A loose perforated disc, 130 mm across and 1 mm thick, lies over the drain at the bottom of a steam steriliser's chamber. It needs one small piece, fixed to its middle for good, that does two jobs: a person lifts the disc out by it with two fingers, and it keeps the disc centred over the drain.

Heights are from the drain's mouth. The disc's underside lies 2.3 mm above it. The drain is an upright bore of 13.16 mm, and a pipe fitting begins 15 mm down inside it. A load plate lies 75 mm above the mouth, and is taken out first. The disc's middle may be cut to suit.

The disc weighs about 1 N. Condensate must still run freely past the piece. It lives in saturated steam at up to 140 °C, with spilled culture media. We need 300 a year.

Grip and centring can be one flat piece, so the key is laser-cut from 1.5 mm 316 sheet, which stands the steam and the media, and is then tumbled.

The tongue below is 10 mm wide and 16 mm long. It passes through the disc and reaches 12.7 mm into the drain, 2.3 mm short of the fitting. It has about 1.5 mm of play each way across its width and 3.5 mm across its thickness, close enough for a strainer. Edge-on to the flow it blocks only 10 × 1.5 = 15 mm² of the bore's 136 mm². Chamfers of 3 mm narrow its tip to 4 mm, so it finds the hole from above.

The grip is 24 mm wide and 25 mm high, enough for two fingers and well under the load plate. It is wider than the tongue by 7 mm on each side, and these shoulders sit on the disc, where they set the depth and take the weld. The upper corners are rounded to 6 mm, and a 10 mm hole goes through the grip.

The part in FreeCAD (millimetres):

```python
"""Strainer key. Y points up, and y = 0 is the disc's top, 3.3 mm above the drain's mouth."""

import FreeCAD as App
import Part
from FreeCAD import Vector

SKIN = 1.5
KEY_TONGUE = (10, 16)
KEY_GRIP = (24, 25)

(width, depth), (grip_width, height) = KEY_TONGUE, KEY_GRIP


def upright_edges(shape, y):
    """Edges along Z at the given y, on a plate centred on z = 0."""
    return [
        e for e in shape.Edges
        if abs(e.CenterOfMass.y - y) < 1e-6 and abs(e.CenterOfMass.z) < 1e-6
    ]


grip = Part.makeBox(grip_width, height, SKIN, Vector(-grip_width / 2, 0, -SKIN / 2))
grip = grip.makeFillet(6, upright_edges(grip, height))

tongue = Part.makeBox(width, depth, SKIN, Vector(-width / 2, -depth, -SKIN / 2))
tongue = tongue.makeChamfer(3, upright_edges(tongue, -depth))

hole = Part.makeCylinder(5, SKIN + 2, Vector(0, 0.6 * height, -SKIN / 2 - 1))

result = grip.fuse(tongue).cut(hole).removeSplitter()
Part.show(result)
```
